This part melts filament at up to 250 °C in a printer whose belt lies at 45° to the nozzle's axis and passes under its tip. Heights are measured up from that tip. An M6 nozzle enters from below, with its shoulder at 7.7 mm, and seals at 13 mm on an M6 heat break from above, whose 8 mm collar has its face at 18.4 mm. Before the nozzle locks it, the part must be free to turn to any angle on these 1 mm pitch threads. It holds a 6 x 20 mm heater cartridge of 40 W in close contact, and a thermistor 1.9 mm thick and 5 mm long, whose leads need a clamping screw. 100 a year.

I mill it from 6061-T6, which spreads heat well and stays solid at 250 °C. It is 20 x 20 x 10 mm.

The belt rises toward one side of the nozzle, so the block reaches only 6 mm that way and 14 mm the other. With its underside 8 mm above the tip, the short side clears the belt's plane by (8 - 6) x 0.707 = 1.4 mm. The long side would cut into it.

Collar and nozzle shoulder are 10.7 mm apart, which leaves a 10 mm block 0.7 mm, less than one turn. A recess 8.5 mm wide and 0.8 mm deep takes the collar and makes it 1.5 turns, so any angle can be set.

The cartridge lies in a 6 mm reamed bore, 7 mm from the nozzle's axis. A 0.6 mm slit and an M2 screw close the bore on it. The thermistor has a 2 mm hole beside the melt, with an M3 thread above it for the lead clamp.

The model, in build123d:

```python
"""Heater block. Top face on z = 0, the nozzle on its axis; a screw across the slit pinches the cartridge."""

from build123d import *

M2_CLEAR = 2.2
M3_CORE = 2.5
HEATER_U = (-14, 6)
HEATER_HEIGHT = 10
HEATER_WIDTH = 20
CARTRIDGE_D, CARTRIDGE_U, CARTRIDGE_DEPTH, HEATER_SLIT = 6, -7, 6, 0.6
SENSOR_D, SENSOR_DEPTH, SENSOR_SCREW_DEPTH = 2, 8, 4
SENSOR_LENGTH, SENSOR_THREAD, PINCH_U, PINCH_SEAT, PINCH_SEAT_D = 5, 4.4, -12.1, 2, 4.2
COLLAR_D = 8
COLLAR_RECESS_D, COLLAR_RECESS = COLLAR_D + 0.5, 0.8  # the block has more than a whole turn between collar and nozzle, so it can always be set square
DOWN = (Align.CENTER, Align.CENTER, Align.MAX)
X, Y, Z = Vector(1, 0, 0), Vector(0, 1, 0), Vector(0, 0, 1)


def at(origin, z=Z, x=None):
    """A place whose z axis, and x axis if it matters, point as given."""
    return Location(Plane(origin, x_dir=x, z_dir=z))


def block(xs, ys, zs, mode=Mode.ADD):
    """A box between the given limits."""
    with Locations((sum(xs) / 2, sum(ys) / 2, sum(zs) / 2)):
        Box(abs(xs[1] - xs[0]), abs(ys[1] - ys[0]), abs(zs[1] - zs[0]), mode=mode)


def blind(d, depth):
    """A hole that only goes down from the current locations."""
    Cylinder(d / 2, depth, align=DOWN, mode=Mode.SUBTRACT)


SENSOR_AT = at((0, -HEATER_WIDTH / 2, -SENSOR_DEPTH), -Y)
SENSOR_SCREW_AT = at((0, -HEATER_WIDTH / 2, -SENSOR_SCREW_DEPTH), -Y, X)

with BuildPart() as part:
    block(HEATER_U, (-HEATER_WIDTH / 2, HEATER_WIDTH / 2), (-HEATER_HEIGHT, 0))
    CounterBoreHole(3, COLLAR_RECESS_D / 2, COLLAR_RECESS)
    with Locations(at((CARTRIDGE_U, 0, -CARTRIDGE_DEPTH), Y)):
        Hole(CARTRIDGE_D / 2)
    block((HEATER_U[0], CARTRIDGE_U), (-HEATER_WIDTH, HEATER_WIDTH), (-CARTRIDGE_DEPTH - HEATER_SLIT / 2, HEATER_SLIT / 2 - CARTRIDGE_DEPTH), Mode.SUBTRACT)
    with Locations((PINCH_U, 0)):
        Hole(1)
        blind(M2_CLEAR, CARTRIDGE_DEPTH)
    with BuildSketch():
        SlotCenterPoint((PINCH_U - 2, 0), (PINCH_U, 0), PINCH_SEAT_D)
    extrude(amount=-PINCH_SEAT, mode=Mode.SUBTRACT)
    with Locations(SENSOR_AT):
        blind(SENSOR_D, SENSOR_LENGTH)
    with Locations(SENSOR_SCREW_AT):
        blind(3, SENSOR_THREAD)
        blind(M3_CORE, SENSOR_THREAD + 0.8)

result = part.part
```
